To change a hot 100 W lamp, users pull it out of its house on this sliding part, 88 mm to a stop; it carries about 2 N, and 20 are needed a year. Take x from the lamp's axis, y back from the part's front face, z up from the house's floor, 69.8 mm wide inside. The tips of M3 screws stand 0.9 mm out of that floor at (±31,10.5). A socket with a 26 mm spigot and M3 screws at x ±16.5 mounts on the front at z 30.3; the lamp's seat stands on top, with M3 threads at (±21.5,29); a lead clip takes an M3 screw at (0,64.5). A fixed guide, 6 mm wide, spans y 18.5 to 43.5 at x 12, under a 10 mm head 3.2 mm above the floor. A bulkhead at y 82.5 may be opened only at right, from x 4.5 to 28.

The part needs a floor to slide on and an upright face for the socket, so it is an angle: 3.04 mm aluminium sheet, cut by laser and bent once at a 4 mm inside radius. That thickness leaves 0.2 mm under the guide's head, and it takes M3 threads without nuts. Left bare, the aluminium passes the lamp's heat to the house.

One slot does three jobs. At 6.3 mm wide it steers on the 6 mm guide, the guide's head over its edges stops the tray tipping when the lamp is outside, and its rear end meets the guide after 88 mm.

That makes the slot 113.5 mm long, more than the house is deep. So only a tail 21.5 mm wide runs on through the bulkhead, to 136.5 mm, with 5 mm of metal behind the slot. When the drawer is out, the tail is still in the house.

The rest of the rear edge is slanted to find its way back in. The floor is 54 mm wide, which clears the screw tips by 2.5 mm on each side, and the lamp seat's screws are countersunk from below so that it slides flat.

CAD program (CadQuery, mm):

```python
"""Drawer tray. An angle that slides on the lamp house's floor; its origin is under the lamp's axis, in its front face."""

import cadquery as cq

CLEARANCE = {2: 2.4, 3: 3.4, 4: 4.5, 8: 9}
COUNTERSINK_D = 6.9  # ISO 10642 M3, 0.1 below the face
FOOT_HEIGHT = 8
SHEET_T = 1.52
PANEL_Y = 2
FLOOR_Z = FOOT_HEIGHT + SHEET_T
LAMP_Z = 72
DRAWER_Y, DRAWER_TRAVEL = PANEL_Y, 88
TRAY_Y = DRAWER_Y + SHEET_T
TRAY_T, TRAY_BEND = 3.04, 4
TRAY_W, TRAY_TOP, TRAY_R = 54, 92, 3
TRAY_END, TAIL_Y = 72, 84  # its rear edge is slanted, and so finds its way back in
TAIL_X = 5.5
TAIL_LAND = 5
RAIL_X, RAIL_Y, RAIL_L, RAIL_W = 12, 22, 25, 6  # the guide: a T that stands in a slot of the tray, keeps it down and stops it
RAIL_PLAY = 0.3
RAIL_SLOT = (RAIL_Y - 0.5, RAIL_Y + RAIL_L + DRAWER_TRAVEL)
TIE_DOWN_Y, TIE_DOWN_REACH = 76, 8  # a P-clip grips the lamp's leads on the tray
SOCKET_SCREW_X = 16.5
SOCKET_SPIGOT_D = 26
SOCKET_HOLE = SOCKET_SPIGOT_D + 0.3
SOCKET_STOP = -1.5
LAMP_FOCUS = 32  # from the lamp's rim to the end of the light guide that the socket holds
LAMP_Y = DRAWER_Y - SOCKET_STOP + LAMP_FOCUS
LAMP_SEAT_SCREWS = [(side * 21.5, -3) for side in (-1, 1)]  # across and along the lamp's axis, from its rim
HOUSE_T = 3.175
HOUSE_BLOCK = (69.85, 19.05, 29)  # both its ends are faced, since it sets the drawer's height
HOUSE_Z = FLOOR_Z + HOUSE_BLOCK[2]
TRAY_Z = HOUSE_Z + HOUSE_T
SIDES = (-1, 1)

TAIL_END = RAIL_SLOT[1] + TAIL_LAND
TRAY_OUTLINE = [(x, y - TRAY_Y) for x, y in ((TRAY_W / 2, TRAY_Y), (TRAY_W / 2, TAIL_END), (TAIL_X, TAIL_END), (TAIL_X, TAIL_Y), (-TRAY_W / 2, TRAY_END), (-TRAY_W / 2, TRAY_Y))]

length, height = TAIL_END - TRAY_Y, TRAY_TOP - TRAY_Z

plan = (
    cq.Workplane("XY")
    .polyline(TRAY_OUTLINE)
    .close()
    .extrude(height)
    .edges("|Z and (not <Y)")
    .fillet(TRAY_R)
)

tray = (
    cq.Workplane("YZ")
    .moveTo(0, height)
    .lineTo(0, TRAY_BEND + TRAY_T)
    .tangentArcPoint((TRAY_BEND + TRAY_T, 0), relative=False)
    .lineTo(length, 0)
    .lineTo(length, TRAY_T)
    .lineTo(TRAY_T + TRAY_BEND, TRAY_T)
    .tangentArcPoint((TRAY_T, TRAY_T + TRAY_BEND), relative=False)
    .lineTo(TRAY_T, height)
    .close()
    .extrude(TRAY_W / 2, both=True)
    .edges("|Y and >Z")
    .fillet(TRAY_R)
    .intersect(plan)
)

# the guide's slot and the tie-down's hole
tray = (
    tray.copyWorkplane(cq.Workplane("XY", origin=(0, 0, TRAY_T)))
    .pushPoints([(RAIL_X, sum(RAIL_SLOT) / 2 - TRAY_Y)])
    .slot2D(RAIL_SLOT[1] - RAIL_SLOT[0], RAIL_W + RAIL_PLAY, 90)
    .cutBlind(-TRAY_T)
    .pushPoints([(0, TIE_DOWN_Y - TIE_DOWN_REACH - TRAY_Y)])
    .hole(3, TRAY_T)
)

# the lamp socket's holes
tray = (
    tray.copyWorkplane(cq.Workplane("XZ", origin=(0, 0, LAMP_Z - TRAY_Z)))
    .pushPoints([(0, 0)])
    .hole(SOCKET_HOLE, TRAY_T)
    .pushPoints([(side * SOCKET_SCREW_X, 0) for side in SIDES])
    .hole(3, TRAY_T)
)

# the lamp seat's screws, countersunk from below
tray = (
    tray.copyWorkplane(cq.Workplane("YX"))
    .pushPoints([(LAMP_Y + y - TRAY_Y, x) for x, y in LAMP_SEAT_SCREWS])
    .cskHole(CLEARANCE[3], COUNTERSINK_D, 90, TRAY_T)
)

result = tray
```
